A short conductor must lead one pole of a 225 A breaker down to a level collecting bar. The datum is the axis of the breaker's terminal bolt and the face of its terminal.

- Terminal: M8 bolt with an 18 mm spring washer, in a pocket 27 mm wide that ends 12 mm above the axis.
- Collecting bar: 25 mm wide, centred 61 mm below the axis, back face 31.5 mm in front of the terminal's face. It has an 11 mm hole for M10 in line with the terminal.
- The M10 joint is tightened to 30 N m from the front. Nobody can reach behind it.
- The other line's bars lie on the terminals' plane and are 5 mm thick. The collecting bar crosses in front of them.
- Current: 225 A for hours, at about 2 A/mm² in the full section.
- Indoor air, warm in service.
- Yearly number: 800.

The two joints lie in different planes, so the conductor needs a step. I crank flat copper, 25 x 5 mm, then drill, ream and tin it. The section carries 225 A / 125 mm² = 1.8 A/mm².

The step is 26.5 mm, which with the bar's own 5 mm makes up the 31.5 mm to the collecting bar. That bar then passes the other line with 26.5 mm of air.

The crank runs at 45°. The upper end is flat to 13.9 mm below the bolt, so the 18 mm washer seats fully. The lower end is flat over the whole 25 x 25 mm lap. The top stops 11 mm above the bolt, 1 mm short of the pocket's end.

The lower hole is reamed to 10 mm, as the seat of a knurled M10 stud pressed in from behind. The knurl takes the tightening torque, so one socket from the front is enough.

The part in build123d (millimetres):

```python
"""Dropper A. Cranked forward on the flat."""

from build123d import *

CLEAR = {4: 4.5, 5: 5.5, 6: 6.6, 8: 9, 10: 11}  # clearance holes by thread
MAIN_Z = 717
MAIN_TERMINALS = 144
BAR_WIDTH, BAR_THICK = 25, 5
LAP_STUD = 10
CRANK = 26.5  # line A steps forward by this to cross line B
CROSS_A_Z = 584
DROPPER_CRANK_Z = 628
LOAD_Z = MAIN_Z - MAIN_TERMINALS / 2
DROPPER_END = 11
SIDES = (-1, 1)


def folded(line, thick, grow=0, radius=None):
    """The section of a strip folded along its middle line, which has this radius; grow adds a skin to both faces."""
    spots = [Vector(p) for p in line]
    ways = [(b - a).normalized() for a, b in zip(spots, spots[1:])]
    pairs = list(zip(ways[:1] + ways, ways + ways[-1:]))
    half = thick / 2 + grow
    mitres = [Vector(0, 0, 1).cross(a + b) * (half / (1 + a.dot(b))) for a, b in pairs]
    with BuildSketch() as section:
        Polygon(*[p - m for p, m in zip(spots, mitres)], *[p + m for p, m in zip(spots, mitres)][::-1], align=None)
        for spot, mitre, (a, b) in list(zip(spots, mitres, pairs))[1:-1]:
            inward = mitre if a.cross(b).Z > 0 else -mitre
            for side in SIDES:
                fillet(section.vertices().sort_by_distance(spot + inward * side)[0], (radius or 1.5 * thick) - side * half)
    return section.sketch


def dropper_a_line(above=DROPPER_END, below=BAR_WIDTH / 2):
    """Its middle line seen from the side, from above its terminal bolt to below its lap's stud."""
    mid, knee = BAR_THICK / 2, DROPPER_CRANK_Z - LOAD_Z
    return [(above, mid), (knee, mid), (knee - CRANK, mid + CRANK), (CROSS_A_Z - LOAD_Z - below, mid + CRANK)]


with BuildPart() as bar:
    extrude(Plane.YZ * folded(dropper_a_line(), BAR_THICK), BAR_WIDTH / 2, both=True)
    Hole(CLEAR[8] / 2)
    with Locations((0, CROSS_A_Z - LOAD_Z)):
        Hole(LAP_STUD / 2)

result = bar.part
```
